A robot's serving tray stands on a slim tubular post. The post's socket needs a base inside the robot's body, above other equipment.

Requirements, measured from the centre of the base's top face (x sideways, y rearward):
- It rests on four pillars, 12 mm across with M4 screws, at x ±34, y ±18.
- The socket is a steel tube, 25.4 × 1.4 mm. Its axis meets the top face at x 0, y −3.1 and leans 4° forward.
- Two 1.6 mm sensor leads come down inside the post and pass through, protected by a grommet for a 14 mm hole.
- A screwdriver must pass vertically at x ±34, y 0, to reach screws above; allow 9 mm.
- A moving steel bar passes at y +33, and moving tabs at x ±84.
- Worst load: a 40 N push on the handlebar, 441 mm above, in any direction.
- Indoors; 2,000 a year.

The push gives 40 × 0.441 = 17.6 N m at the foot of the post. A flat plate on the four pillars can take that.

It measures 86 × 52 × 3.04 mm, which covers the pillars and stays clear of the moving bar and tabs. Under a sideways push each pair of pillars carries 17,600 / 68 = 259 N, and the plate bends at the socket's edge, 21.3 mm away: 259 × 21.3 / 80 = 69 MPa. The worst direction is forward or back, where the pillars stand only 36 mm apart. Each pair then carries 17,600 / 36 = 489 N, and half the moment reaches the pillars on either side as a twist of the plate: 3 × 8,800 / (52 × 3.04²) = 55 MPa in shear, which counts as 95 MPa in tension. S235 yields at 235 MPa, so it has ample reserve.

The socket is welded on, which S235 suits; a bolted socket would need a flange of its own. Plate and socket are zinc plated together after welding.

All holes are laser-cut in the same pass as the outline: four of 4.5 mm for the screws, two of 9 mm for the driver, and one of 14 mm on the post's axis for the grommet. No bend or machining is needed.

The part in CadQuery (millimetres):

```python
"""Post bridge. The origin is the centre of the underside; the top face lies at z = 3.04."""

import math
import cadquery as cq


def sin(degrees):
    return math.sin(math.radians(degrees))


def cos(degrees):
    return math.cos(math.radians(degrees))


PLATE = 3.04
CABLE_HOLE = 14
SPINE_Y = 30  # legs, shoulders and neck stand in this plane
SHOULDER_Z = 745
UPPER_ARM, UPPER_ARM_ANGLE, FOREARM, FOREARM_ANGLE = 152, 33, 150, 52
ELBOW = cq.Vector(0, -sin(UPPER_ARM_ANGLE), -cos(UPPER_ARM_ANGLE)) * UPPER_ARM
FIST = ELBOW + cq.Vector(0, -sin(FOREARM_ANGLE), -cos(FOREARM_ANGLE)) * FOREARM
BAR_AT = cq.Vector(0, SPINE_Y, SHOULDER_Z) + FIST
POST_LEAN = 4
CLEAR = {3: 3.4, 4: 4.5, 5: 5.5}
CHASSIS_Z = 52
CHASSIS_TOP = CHASSIS_Z + PLATE
BRIDGE_Y, BRIDGE_SIZE, PILLAR_PITCH, PILLAR = -137, (86, 52), (68, 36), (12, CLEAR[4], 26)
BRIDGE_Z, ACCESS_D = CHASSIS_TOP + PILLAR[2], 9
POST_WAY = cq.Vector(0, -sin(POST_LEAN), cos(POST_LEAN))
POST_BOTTOM = BAR_AT + POST_WAY * ((BRIDGE_Z + PLATE - BAR_AT.z) / POST_WAY.z)

bridge = (
    cq.Workplane("XY")
    .box(*BRIDGE_SIZE, PLATE, centered=(True, True, False))
    .edges("|Z")
    .fillet(4)
    .faces(">Z")
    .workplane(origin=(0, 0, 0))
    .rarray(*PILLAR_PITCH, 2, 2)
    .hole(CLEAR[4])
    .pushPoints([(PILLAR_PITCH[0] / 2, 0), (-PILLAR_PITCH[0] / 2, 0)])
    .hole(ACCESS_D)
    .pushPoints([(0, POST_BOTTOM.y - BRIDGE_Y)])
    .hole(CABLE_HOLE)
)

result = bridge
```
